An electrical box hangs on two hollow frame posts, 50 mm square with 3 mm walls, by M8 bolts that run from front to back. Each bolt can clamp with 12 kN, and the post must not be squeezed flat. Please design the piece that takes this clamping force.

From the post's rear face as zero, the post's front face is at 50 mm. The box's mounting ear lies at 55 mm, level with a wider tube below, so the force has to be carried across that gap too. The nut, 13 mm across flats, bears at zero. The post can be drilled to suit. Two bolts a post, four a machine, 600 a year; it sees rain and vibration.

The clamping force should go straight from ear to nut, so this is a tube through the post, 55 mm long: 50 through the post and 5 standing proud to meet the ear.

The bore is 9 mm, for an M8 bolt with clearance. With a 14 mm outside diameter the section is 90 mm², and 12 kN gives 133 MPa. A standard M8 nut may bear on a face only 11.6 mm across, which leaves a contact ring of about 43 mm² and a pressure of 280 MPa. Bolted joints in S235 are commonly allowed about 490 MPa there.

Both ends are square saw cuts. Nothing else needs machining, and the plain outside can be welded all round at the post's front face, where a 3 mm fillet stays 2 mm clear of the ear. At the rear the tube ends flush and a bead would lie under the nut, so that end is not welded; its seam gets sealer against the rain once the nut is tight.

The model, in FreeCAD:

```python
"""Upright sleeve."""

import FreeCAD as App
import Part
from FreeCAD import Vector

CROSS_W = 60
POST_S = 50
POST_SLEEVE_D = 14
POST_SLEEVE_L = (POST_S + CROSS_W) // 2
CLEAR = {3: 3.4, 4: 4.5, 5: 5.5, 6: 6.6, 8: 9, 10: 11, 16: 17.5}  # clearance holes


def sleeve(d, bore, length):
    """Ring or round tube along z from 0."""
    ring = Part.makeCylinder(d / 2, length)
    if bore:
        ring = ring.cut(Part.makeCylinder(bore / 2, length))
    return ring


def make_upright_sleeve():
    return sleeve(POST_SLEEVE_D, CLEAR[8], POST_SLEEVE_L)


result = make_upright_sleeve()
Part.show(result)
```
